On a lifting ram, one guide rail and the drive's rack run side by side. They need a common straight base on the ram's hollow section, which is straight to 2 mm after welding. Origin: ram axis at the rail's mid-length; x points down, y across; mm.

- Ram face: flat over y ±90, 2,460 long.
- Rail: 2,440 long, 23 wide, axis at y −75; 41 M6 screws every 60, centred.
- Rack: three lengths of 750, centred at x −70, back at y −49, teeth toward +y. M8 screws every 125 at y −40. Two 8 mm pins a length, 500 apart, entering the base by 11.
- Peak rack force: 9.0 kN along x, with 3.5 kN pressing the rack back toward the rail.
- 30 a year.

Rail and rack must stay parallel, so one shoulder locates both. It fills the space between them, from y −63.5 to −49, and stands 3 mm above the floor. The rail bears on one flank and the rack's back on the other. Both flanks are milled in line after the bar is welded to the ram.

The bar is S235 flat, which welds readily. It starts at 20 mm and finishes at 17.5 mm on the shoulder, so the ram's 2 mm error can be cut away. The 14.5 mm floor gives the M8 screws their thread.

One rack length may take the whole 9.0 kN. Its two pins then press on the seat with 4,500 / (8 × 11) = 51 MPa, without counting the screws. Their holes are reamed through rack and seat together.

The bar is 70 mm wide and 2,438 mm long, in one piece that ends 1 mm short of the rail at each end.

CAD program (build123d, mm):

```python
"""Z rack seat. x and y are the brief's; z = 0 is the milled floor, 14.5 mm out from the ram's face, and z points away from the ram."""

from collections import namedtuple
from build123d import *

RIGHT = (1, 0, 0)
BACK = (0, 1, 0)
UP = (0, 0, 1)
DOWN = (0, 0, -1)
SIDES = (-1, 1)
PITCH = {3: 0.5, 4: 0.7, 5: 0.8, 6: 1, 8: 1.25, 10: 1.5, 12: 1.75, 16: 2, 20: 2.5}
FINE_PITCH = {12: 1, 16: 1.5, 18: 1, 20: 1.5, 23: 1}
Guide = namedtuple("Guide", "size rail_w rail_h waist pitch screw sink height gap width length steel holes deep")
Z_GUIDE = Guide(25, 23, 22, 16.6, 60, 6, 9, 40, 5.5, 48, 84, 58, 35, 8)
Seat = namedtuple("Seat", "l edges lands")  # edges and lands lie across the travel; the lands are the reference shoulders of rail and rack
SEAT_T = 14.5
SHOULDER = 3
SEAT_JOINT = 2
DOWEL_GRIP = 0.02
Rack = namedtuple("Rack", "total l")  # a set, and each of its lengths
RACK_SCREW_PITCH = 125
RACK_SCREW_Y = 9
RACK_PINS = 500
RACK_PIN_D = 8
Z_RAIL_Y = 75
Z_RACK_Y = -49
Z_RAIL_L, Z_RAIL_Z, Z_RACK, Z_RACK_Z = 2440, 3405, Rack(2250, 750), 3475
Z_RACK_SEAT = Seat(Z_RAIL_L, (-90, -20), [(Z_GUIDE.rail_w / 2 - Z_RAIL_Y, Z_RACK_Y)])  # one land locates the master rail and the rack
REAM_STOCK = 0.2


def at(origin, z=UP, x=None):
    """The place whose own z and x point as given."""
    return Plane(origin, x_dir=x or (RIGHT if abs(z[0]) < 0.9 else BACK), z_dir=z).location


def row(length, pitch):
    count = round(length / pitch)
    return [(k - (count - 1) / 2) * pitch for k in range(count)]


Holes = namedtuple("Holes", "kind d depth along points pitch blind sink")


def tapped(m, depth, points, along=DOWN, blind=False, fine=False):
    return Holes("tapped", m, depth, along, points, (FINE_PITCH if fine else PITCH)[m], blind, None)


def reamed(d, depth, points, along=DOWN, blind=False):
    return Holes("reamed", d, depth, along, points, 0, blind, None)


def drill(table):
    """Cuts a table of holes into the part that is being built."""
    for holes in table.values():
        with Locations(*[at(p, tuple(-v for v in holes.along)) for p in holes.points]):
            if holes.sink:
                CounterBoreHole(holes.d / 2, holes.sink[0] / 2, holes.sink[1], holes.depth)
            else:
                Hole(holes.d / 2, holes.depth)
            if holes.blind and holes.pitch:
                Hole((holes.d - holes.pitch) / 2, holes.depth + 3 * holes.pitch)
            if holes.blind and holes.kind == "reamed":
                Hole((holes.d - REAM_STOCK) / 2, holes.depth + 0.5)


def rail_spots(guide, length, x=0, y=0, z=0):
    return [(x + s, y, z) for s in row(length, guide.pitch)]


def rack_spots(length, x=0, y=0, z=0):
    return [(x + s, y + RACK_SCREW_Y, z) for s in row(length, RACK_SCREW_PITCH)]


def pin_spots(rack, x=0, y=0, z=0):
    return [(x + middle + s * RACK_PINS / 2, y + RACK_SCREW_Y, z) for middle in row(*rack) for s in SIDES]


def rack_seat_holes(screws, pins):
    """The pin holes are reamed through rack and seat together, once the lengths are butted against the shoulder."""
    return {"racks": tapped(8, SEAT_T, screws), "pins": reamed(RACK_PIN_D - DOWEL_GRIP, SEAT_T, pins)}


Z_RACK_AT = (Z_RAIL_Z - Z_RACK_Z, Z_RACK_Y)
Z_RACK_SEAT_HOLES = {"master rail": tapped(Z_GUIDE.screw, SEAT_T, rail_spots(Z_GUIDE, Z_RAIL_L, y=-Z_RAIL_Y)),
                     **rack_seat_holes(rack_spots(Z_RACK.total, *Z_RACK_AT), pin_spots(Z_RACK, *Z_RACK_AT))}
size = Z_RACK_SEAT
holes = Z_RACK_SEAT_HOLES

with BuildPart() as flat:
    with BuildSketch(Plane.YZ):
        for (low, high), t in [(size.edges, SEAT_T), *((land, SEAT_T + SHOULDER) for land in size.lands)]:
            with Locations((low, -SEAT_T)):
                Rectangle(high - low, t, align=Align.MIN)
    extrude(amount=(size.l - SEAT_JOINT) / 2, both=True)
    drill(holes)

result = flat.part
```
